A 100 W motor drives a robot's wrist by a toothed belt, and it needs a mount that lets a fitter set the belt's tension. The motor has a 40 mm square flange, a Ø30 pilot and four M4 threads on Ø46, 6 mm deep, and its pulley's hub begins 12.1 mm in front of that flange. The mount sits in a 46 × 70 mm pocket, 6 mm deep, whose floor has two M4 threads 28 mm to each side of the motor's axis, across the belt. A 57 × 44 mm window in that floor, centred 6 mm off the motor's axis along the belt, passes the motor, whose flange must lie 7 mm below the floor. The shaft has to move 1 mm each way along the belt, against a driving pull of up to 83 N. Production is 300 a year.

The motor's flange lies below the pocket's floor, so the plate is stepped: a 42 mm square block, 7 mm high, reaches down through the window, and a 42 × 68 mm top, 4 mm thick, rests on the floor. Both are milled from 6061-T6.

The block clears the window by 1 mm across the belt and, even at the end of its travel, by 0.5 mm along it. The top is 4 mm shorter than the pocket along the belt, which allows the 1 mm of travel each way. Two M4 screws in slots along that line clamp it, and their friction holds it against the belt's pull.

The whole plate is 11 mm thick, which keeps it 1.1 mm behind the pulley's hub. M4 × 16 screws through it reach 5 mm into the motor's 6 mm flange. A Ø30 bore right through centres the motor on its pilot and lets the shaft out.

The model, in CadQuery:

```python
"""J5 motor plate."""

import cadquery as cq

LEAD_IN = 0.5
CLEARANCE = {4: 4.5}

MOTOR_PILOT = 30
MOTOR_CIRCLE = 46
TENSION = 1  # a motor slides so far each way
J5_SEAT_Y, J5_MOTOR_Y = 44, 37
J5_PLATE, J5_PLATE_T, J5_PLATE_BOLTS = (42, 68), 11, [(0, -28), (0, 28)]


def oblong(width, height, corner, z, thickness):
    return (
        cq.Workplane("XY", origin=(0, 0, z))
        .rect(width, height)
        .extrude(thickness)
        .edges("|Z")
        .fillet(corner)
    )


step = J5_SEAT_Y - J5_MOTOR_Y
plate = oblong(*J5_PLATE, 4, step, J5_PLATE_T - step).union(
    oblong(J5_PLATE[0], J5_PLATE[0], 4, 0, step)
)

# The motor's pilot bore, with a lead-in
plate = (
    plate.faces(">Z")
    .workplane(origin=(0, 0, J5_PLATE_T))
    .hole(MOTOR_PILOT)
    .faces("<Z")
    .edges(cq.selectors.RadiusNthSelector(-1))
    .chamfer(LEAD_IN)
)

# The motor's screws, and the slots that let it slide
plate = (
    plate.faces(">Z")
    .workplane(origin=(0, 0, J5_PLATE_T))
    .polarArray(MOTOR_CIRCLE / 2, 45, 360, 4)
    .hole(CLEARANCE[4])
    .faces(">Z")
    .workplane(origin=(0, 0, J5_PLATE_T))
    .pushPoints(J5_PLATE_BOLTS)
    .slot2D(2 * TENSION + CLEARANCE[4], CLEARANCE[4])
    .cutThruAll()
)

result = plate
```
